In a cart's scissor lift, a ball screw draws the lower arms' sliding ends along by 150 mm, and this part links the nut to them. From the screw's axis, which runs 40 mm above the lift's base, itself cut away beneath this part's path: the nut has a 50 mm body and an 80 mm flange with six M8 screws on a 65 mm circle, two level with the axis and four at 45 degrees to them. On each side a 25 mm pin lies across the axis, from 125 mm outward, with a 9 mm wide locking groove centred at 138. The pins carry 15 mm thick arms whose inner faces lie at 161.8, behind a 3 mm shim with 0.2 mm of play. The shim is picked at assembly, from 1 to 4.5 mm thick, and so takes up the saw's error. The nut pulls with 27 kN under the full load and with 34 kN at most, when the drive stalls at 125% of that load, and rollers on the pins guide the assembly on their own tracks. Two posts, 70 mm either side of the axis, stop it at the top of the lift. Indoor, behind bellows; 60 a year.

This is a beam: 34 kN in the middle, 17 kN at each pin. A flat bar of 60 x 80 mm, sawn to 317.2 mm, fills the space between the shims and leaves plain faces for the stop posts.

The weakest section is at the nut's bore, where 29 mm of the 80 remain. There, 17 kN x 169 mm = 2.9 kN m gives about 165 MPa, low for 42CrMo4.

The bore is 51 mm, so the nut floats by 0.5 mm and is tightened with the rollers on their tracks. A close fit would set the screw against the tracks. The flange sits on the face that the pull presses it against, so its screws do not carry the lift.

Each pin has a reamed seat in the end, and an M8 set screw from above enters its groove.

The part in build123d (millimetres):

```python
"""Moving crosshead."""

import math
from build123d import *

PIN_D = 25
ARM_T = 15
OUTER_Y = 180
SHIM_T = 3
PLAY = 0.2
GAP = SHIM_T + PLAY
INNER_Y = OUTER_Y - GAP
AXIS_OFF = 40
HEAD_W, HEAD_H, TRUNNION_Y, LOCK_Y = 60, 2 * AXIS_OFF, 125, 138  # crossheads; inner end of a trunnion; its set screw
MOVING_HEAD_Y = INNER_Y - ARM_T - GAP
NUT_CIRCLE = 65
NUT_ANGLES = (0, 45, 135, 180, 225, 315)
NUT_BORE = 51  # the nut floats in its bore, and is tightened with the rollers on their tracks
LEAD_IN = 0.5
HIGH = (Align.CENTER, Align.CENTER, Align.MAX)


def facing(point, way, x=None):
    """A place at point whose z axis points along way."""
    return Plane(origin=point, x_dir=x, z_dir=way).location


def ring(diameter, angles):
    return [(diameter / 2 * math.cos(math.radians(a)), diameter / 2 * math.sin(math.radians(a))) for a in angles]


def tapped(places, d, depth):
    """Tapped holes into the faces at these places."""
    with Locations(*places):
        Cylinder(d / 2, depth, align=HIGH, mode=Mode.SUBTRACT)


def seat(places, d, depth, lead=LEAD_IN):
    """Bores with a lead-in."""
    with Locations(*places):
        Cylinder(d / 2, depth, align=HIGH, mode=Mode.SUBTRACT)
        Cone(d / 2, d / 2 + lead, lead, align=HIGH, mode=Mode.SUBTRACT)


ENDS = (-1, 1)


def crosshead(half):
    """A bar along y about the screw's axis x, with a trunnion's seat and set screw in each end."""
    with BuildPart() as bar:
        Box(HEAD_W, 2 * half, HEAD_H)
        seat([facing((0, s * half, 0), (0, s, 0)) for s in ENDS], PIN_D, half - TRUNNION_Y + 3)
        tapped([(0, s * LOCK_Y, HEAD_H / 2) for s in ENDS], 8, HEAD_H / 2)
    return bar.part


with BuildPart() as head:
    add(crosshead(MOVING_HEAD_Y))
    seat([facing((HEAD_W / 2, 0, 0), (1, 0, 0))], NUT_BORE, HEAD_W)
    tapped([facing((HEAD_W / 2, y, z), (1, 0, 0)) for y, z in ring(NUT_CIRCLE, NUT_ANGLES)], 8, 20)

result = head.part
```
